- The mantis's rounded rear body: a cover over the car's deck, with room inside for loose lamp leads.
- Datum: midway between the leg pivots; x to the tail, z up.
- Behind the thorax, which ends at x −5, the deck is at z 17 and ramps from x 24 to z 22.5 at x 42. Behind that a round hump, radius 23.5, is centred on x 52.8, z 0.
- Two towers at x 52.8, y ±8, end at z 41. 2.3 mm screws come up through them.
- A hollow tail cap starts at x 69.3, 58 mm wide and up to z 56.3, and ends at x 95. Two 2 mm screws, driven from inside along x, hold it at y ±8, z 35, by two bosses that reach forward to x 66.7.
- A crest is cemented on top by 2.86 mm pegs at x 14, 36 and 60.
- A child may lift the 700 g car by its tail. 100,000 a year.

Lifting by the tail puts 7 N up to 29 mm behind the tail's screws, about 0.2 N m. The shell's rear edge is thin and open, so I hang a rib from the roof at x 66 for the screws to pull on. Alone it would flex. Two webs, 1.4 mm thick at the roof and 1.1 mm at the foot, tie it to the bosses over the towers, so the pull goes straight into the car's body.

It is an ABS shell with a 1.4 mm wall, open below and at both ends. Its rim follows deck, ramp and hump with a 0.3 mm gap. Bosses, webs and rib all stand along z, and the tail's screws pass through slots that are open downward. The mould therefore needs no slides.

Inside corners have radii of half the wall under the roof and 1.2 mm at the webs' ends, which spares the roots. Sink marks remain outside, as the rib is 1.7 mm thick where it meets the 1.4 mm roof. The crest hides those over the bosses and webs, but it ends at x 66, over the middle of the rib, and is 22 mm wide there to the rib's 26. Before the moulds are cut, the crest must be drawn back to x 68 and out to 28 mm wide there, or a line will show behind it. The front half stays empty for the leads.

The model, in CadQuery:

```python
"""Abdomen."""

import math
import cadquery as cq

DRAFT, LEAST_DRAFT = 1, 0.6
PILOT = 1.85
SIDE_GEAR = (0.8, 22, 0)


def apart(a, b):
    return a[0] * (a[1] + b[1]) / 2


SIDE_STEP = apart(SIDE_GEAR, SIDE_GEAR)
PIVOT_X = 3 * SIDE_STEP
DECK = 17
RAMP = [(24, DECK), (42, 22.5)]
BULGE_R = 23.5
ABDOMEN_SCREWS, ABDOMEN_SCREW_Z = [(PIVOT_X, -8), (PIVOT_X, 8)], 41
ABDOMEN_RIM, ABDOMEN_WALL = DECK + 0.3, 1.4
ABDOMEN = [(-4.3, 30.5, 41.5), (10, 31.2, 42.5), (30, 31.3, 48), (50, 30.3, 53.5), (69, 28, 55)]  # x, half width, top
TAIL_SCREWS = [(-8, 35), (8, 35)]
TAIL_RIB_X = 66
TAIL_RIB_T = 1.4
TAIL_WEB_T, TAIL_WEB_EDGE = 1.5, [(45, ABDOMEN_SCREW_Z), (57.5, ABDOMEN_SCREW_Z), (63, 37.5)]  # webs that brace the tail's rib; their lower edge rests on the towers and clears the screws' heads
TAIL_WEB_BLEND, ABDOMEN_ROOT = 1.2, ABDOMEN_WALL / 2  # radii at the webs' ends and under the roof
CREST_PEGS = [(14, 0), (36, 0), (60, 0)]


def section(x, half, top, mid, slope, power=2.1):
    """The outline across X at x: a near ellipse above a flat bottom at height mid. It leans in from mid by slope, the draft."""
    high = top - mid
    lean = min(slope * high, 0.6 * half)
    fine = []
    for k in range(401):
        t = k * math.pi / 400
        rise = abs(math.sin(t)) ** (2 / power) if 0 < k < 400 else 0
        across = math.copysign(abs(math.cos(t)) ** (2 / power), math.cos(t))
        fine.append(cq.Vector(x, (half - lean * rise) * across, mid + high * rise))
    run = [0.0]
    for a, b in zip(fine, fine[1:]):
        run.append(run[-1] + (b - a).Length)
    points = [fine[0]]
    for k in range(1, 12):
        s = run[-1] * k / 12
        i = max(j for j, r in enumerate(run) if r <= s)
        points.append(fine[i] + (fine[i + 1] - fine[i]) * ((s - run[i]) / (run[i + 1] - run[i])))
    points.append(fine[-1])
    ways = [cq.Vector(0, -lean, way * high).normalized() * (run[-1] / 12) for way in (1, -1)]
    arch = cq.Edge.makeSpline(points, tangents=ways, parameters=list(range(13)), scale=False)
    return cq.Wire.assembleEdges([arch, cq.Edge.makeLine(fine[-1], fine[0])])


def even(rows):
    """Rows at even steps, on curves that pass through the given ones and never overshoot them: a loft through uneven sections bulges."""
    steps = [math.hypot(b[0] - a[0], max(abs(v - u) for u, v in zip(a[1:], b[1:]))) for a, b in zip(rows, rows[1:])]
    rates = [[(v - u) / h for u, v in zip(a, b)] for a, b, h in zip(rows, rows[1:], steps)]
    slopes = [rates[0], *([2 * p * q / (p + q) if p * q > 0 else 0 for p, q in zip(a, b)] for a, b in zip(rates, rates[1:])), rates[-1]]
    out, count = [], min(max(round(sum(steps) / 15), 20), 40)
    for i in range(count):
        s, k = i * sum(steps) / (count - 1), 0
        while k < len(steps) - 1 and s > steps[k]:
            s, k = s - steps[k], k + 1
        t, h = s / steps[k], steps[k]
        out.append([(1 + 2 * t) * (1 - t) ** 2 * a + t * (1 - t) ** 2 * h * p + t * t * (3 - 2 * t) * b + t * t * (t - 1) * h * q for a, b, p, q in zip(rows[k], rows[k + 1], slopes[k], slopes[k + 1])])
    return out


def abdomen_body(wall=0.0, past=1.0, draft=1.5):
    """A smooth solid along X through the abdomen's rows. With wall: the room inside, which runs past the open ends and the rim."""
    rows, mid = ABDOMEN, ABDOMEN_RIM
    if wall:
        inner = []
        for k, (x, half, top) in enumerate(rows):
            a, b = rows[max(k - 1, 0)], rows[min(k + 1, len(rows) - 1)]
            half -= wall * math.hypot(1, (b[1] - a[1]) / (b[0] - a[0]))
            top -= wall * math.hypot(1, (b[2] - a[2]) / (b[0] - a[0]))
            inner.append((x, half, top))
        inner[0] = (inner[0][0] - past, *inner[0][1:])
        inner[-1] = (inner[-1][0] + past, *inner[-1][1:])
        rows, mid = inner, ABDOMEN_RIM - 1
    rows = even(rows)
    wires = []
    for k, row in enumerate(rows):
        a, b = rows[max(k - 1, 0)], rows[min(k + 1, len(rows) - 1)]
        steep = min(math.hypot(1, abs(b[1] - a[1]) / (b[0] - a[0])), 4)
        wires.append(section(*row, mid, math.tan(math.radians(draft)) * steep))
    return cq.Workplane(obj=cq.Solid.makeLoft(wires))


def deck_room():
    """What the abdomen keeps clear of: the deck, its ramp and the rear bulge."""
    (x0, z0), (x1, z1) = RAMP
    lift = ABDOMEN_RIM - DECK
    ramp = [(x0 - 10, 0), (x0 - 10, z0 + lift - 10 * (z1 - z0) / (x1 - x0)), (x1, z1 + lift), (PIVOT_X, z1 + lift), (PIVOT_X, 0)]
    bulge = cq.Workplane("XZ").center(PIVOT_X, 0).circle(BULGE_R + lift).extrude(60, both=True)
    return cq.Workplane("XZ").polyline(ramp).close().extrude(60, both=True).union(bulge)


def abdomen_ends():
    """The room between the abdomen's two ends, which lean in by the draft."""
    lean = math.tan(math.radians(DRAFT))
    front, rear = ABDOMEN[0][0] + 0.1, ABDOMEN[-1][0] - 0.1
    low, high = -10, 50
    corners = [
        (front + lean * low, ABDOMEN_RIM + low),
        (rear - lean * low, ABDOMEN_RIM + low),
        (rear - lean * high, ABDOMEN_RIM + high),
        (front + lean * high, ABDOMEN_RIM + high),
    ]
    return cq.Workplane("XZ").polyline(corners).close().extrude(60, both=True)


def tail_frame():
    """The rib that carries the tail, the abdomen's two screw bosses, and the webs that tie them together."""
    top, foot = 56, TAIL_WEB_EDGE[-1][1]
    down = cq.Plane(origin=(0, 0, top), xDir=(1, 0, 0), normal=(0, 0, -1))
    plan = (
        cq.Sketch()
        .push([(TAIL_RIB_X, 0)])
        .rect(TAIL_RIB_T + 0.4, 26)
        .reset()
        .push([((x + TAIL_RIB_X) / 2, y) for x, y in ABDOMEN_SCREWS])
        .rect(TAIL_RIB_X - PIVOT_X, TAIL_WEB_T)
        .reset()
        .push(ABDOMEN_SCREWS)
        .circle(5.2 / 2)
        .reset()
        .clean()
        .vertices("not(<Y or >Y)")
        .fillet(TAIL_WEB_BLEND)
        .reset()
    )
    under = (
        cq.Workplane("XZ")
        .polyline([(TAIL_WEB_EDGE[0][0], 0), *TAIL_WEB_EDGE, (TAIL_WEB_EDGE[-1][0], 0)])
        .close()
        .extrude(20, both=True)
    )
    rib = (
        cq.Workplane(down)
        .center(TAIL_RIB_X, 0)
        .rect(TAIL_RIB_T + 0.4, 26)
        .extrude(top - (TAIL_SCREWS[0][1] - 3.5), taper=LEAST_DRAFT)
    )
    return cq.Workplane(down).placeSketch(plan).extrude(top - foot, taper=LEAST_DRAFT).cut(under).union(rib)


# the tail's screw slots, open at the bottom
slot = (
    cq.Workplane("YZ", origin=(60, 0, 0))
    .polyline([(-1.35, -8), (1.35, -8), (1.2, 1.2), (-1.2, 1.2)])
    .close()
    .extrude(10)
    .edges("|X")
    .edges(">Z")
    .fillet(1.1)
)
inside = tail_frame().intersect(abdomen_body(ABDOMEN_WALL / 2))
for y, z in TAIL_SCREWS:
    inside = inside.cut(slot.translate((0, y, z)))

abdomen = (
    abdomen_body()
    .cut(abdomen_body(ABDOMEN_WALL))
    .cut(deck_room())
    .intersect(abdomen_ends())
    .union(inside)
)
# the frame's roots under the roof
abdomen = abdomen.edges().filter(lambda e: e.Center().z > 48).fillet(ABDOMEN_ROOT)

pilots = (
    cq.Workplane("XY", origin=(0, 0, ABDOMEN_SCREW_Z))
    .pushPoints(ABDOMEN_SCREWS)
    .circle(PILOT / 2)
    .extrude(9, taper=LEAST_DRAFT)
)
pegs = cq.Workplane("XY", origin=(0, 0, 40)).pushPoints(CREST_PEGS).circle(3 / 2).extrude(20)

result = abdomen.cut(pilots).cut(pegs)
```
